- Sets the preload of two opposed taper roller bearings on a turntable's spindle.
- It lies between the flat end of the spindle and the flat face of a retainer. The retainer draws the lower bearing's inner ring up until this part is tight.
- Around it: that ring's bore, 110 mm.
- Through it: four M16 screws on a 70 mm circle.
- The gap differs from spindle to spindle, between 3.2 and 4.8 mm. It is measured at assembly with the bearings just free of play, and the part must then be 0.03 thinner.
- Clamping force: taken as 600 kN from the four screws.
- Packed in grease, turning at up to 1 rpm.
- 25 a year.

Stacked tolerances of housing, spindle and bearings far exceed 0.03 mm, so no finished thickness can be held in stock. The shim is laser cut from 6 mm plate, and both faces are ground to the measured gap less 0.03. The widest gap takes a shim of 4.77 mm, and 5 mm plate, which may be a few tenths under size, would not always clean up to that. It is drawn at 4 mm, the middle of the range.

It is a full disc of 108 mm, which drops into the 110 bore with 1 mm of room all round. Its four holes of 17.5 clear the screws. Some 8,200 mm² remain to bear the clamping force: 600,000 / 8,200 = 73 MPa. S235 takes that without yielding, so the preload stays as set, and soft steel grinds easily. A thin ring or a stack of foils would give more under the screws.

The model, in build123d:

```python
"""Bearing shim."""

import math
from collections import namedtuple
from build123d import *

sin = lambda degrees: math.sin(math.radians(degrees))
cos = lambda degrees: math.cos(math.radians(degrees))
tan = lambda degrees: math.tan(math.radians(degrees))
DOWN = (0, 0, -1)
ON = (Align.CENTER, Align.CENTER, Align.MIN)
UNDER = (Align.CENTER, Align.CENTER, Align.MAX)


def polar(r, degrees, centre=(0, 0)):
    return centre[0] + r * cos(degrees), centre[1] + r * sin(degrees)


def circle_of(diameter, count, first=0, centre=(0, 0)):
    return [polar(diameter / 2, first + 360 * k / count, centre) for k in range(count)]


Taper = namedtuple("Taper", "bore d width cup")
LOWER_BEARING = Taper(110, 170, 38, 29)
RETAINER_BOLT_CIRCLE = 70
SHIM_T = 4
PITCH = {3: 0.5, 4: 0.7, 6: 1, 8: 1.25, 10: 1.5, 12: 1.75, 16: 2, 20: 2.5}
CLEAR = {3: 3.4, 4: 4.5, 6: 6.6, 8: 9, 10: 11, 12: 13.5, 16: 17.5, 20: 22}
TAP_DRILL = {3: 2.5, 4: 3.3, 6: 5, 8: 6.8, 10: 8.5, 12: 10.2, 16: 14, 20: 17.5}
DRILL_POINT = 0.5 / tan(59)
Drilled = namedtuple("Drilled", "at along d depth kind sunk")


def holes(points, d, depth, kind="drill", z=None, along=DOWN, sunk=0):
    """Holes from their mouths. kind: drill, ream or tap go through a wall of that depth; blind is a tapped hole with a floor, and centre a plain one. sunk: its countersink."""
    return [Drilled(tuple(p) if len(p) == 3 else (*p, depth if z is None else z), along, d, depth, kind, sunk) for p in points]


def mouth(hole):
    return Location(Plane(hole.at, z_dir=-Vector(hole.along)))


def sink(table):
    """Cuts the holes into the part being built."""
    for hole in table:
        with Locations(mouth(hole)):
            Cylinder(hole.d / 2, hole.depth, align=UNDER, mode=Mode.SUBTRACT)
        if hole.kind in ("blind", "centre"):
            core, floor = (TAP_DRILL[hole.d], hole.depth + 2 * PITCH[hole.d]) if hole.kind == "blind" else (hole.d, hole.depth)
            with Locations(mouth(hole)):
                add(turned([(0, 0), (0, -floor - core * DRILL_POINT), (core, -floor), (core, 0)]), mode=Mode.SUBTRACT)
        if hole.sunk:
            with Locations(mouth(hole)):
                add(turned([(0, 0), (0, -hole.sunk / 2), (hole.sunk, 0)]), mode=Mode.SUBTRACT)


def half_section(profile, fillets=()):
    """fillets: corners of the profile, each with its radius."""
    with BuildSketch(Plane.XZ) as sketch:
        Polygon(*[(d / 2, z) for d, z in profile], align=None)
        for (d, z), r in fillets:
            fillet(sketch.vertices().sort_by_distance((d / 2, z, 0))[0], r)
    return sketch.sketch


def turned(profile, fillets=()):
    with BuildPart() as part:
        revolve(half_section(profile, fillets), Axis.Z)
    return part.part


def drum(d, start, end, at=(0, 0), mode=Mode.ADD):
    """A cylinder along z, in the part being built."""
    with Locations((*at, min(start, end))):
        Cylinder(d / 2, abs(end - start), align=ON, mode=mode)


RETAINER_BOLTS = circle_of(RETAINER_BOLT_CIRCLE, 4, 45)

with BuildPart() as part:
    drum(LOWER_BEARING.bore - 2, 0, SHIM_T)
    sink(holes(RETAINER_BOLTS, CLEAR[16], SHIM_T))

result = part.part
```
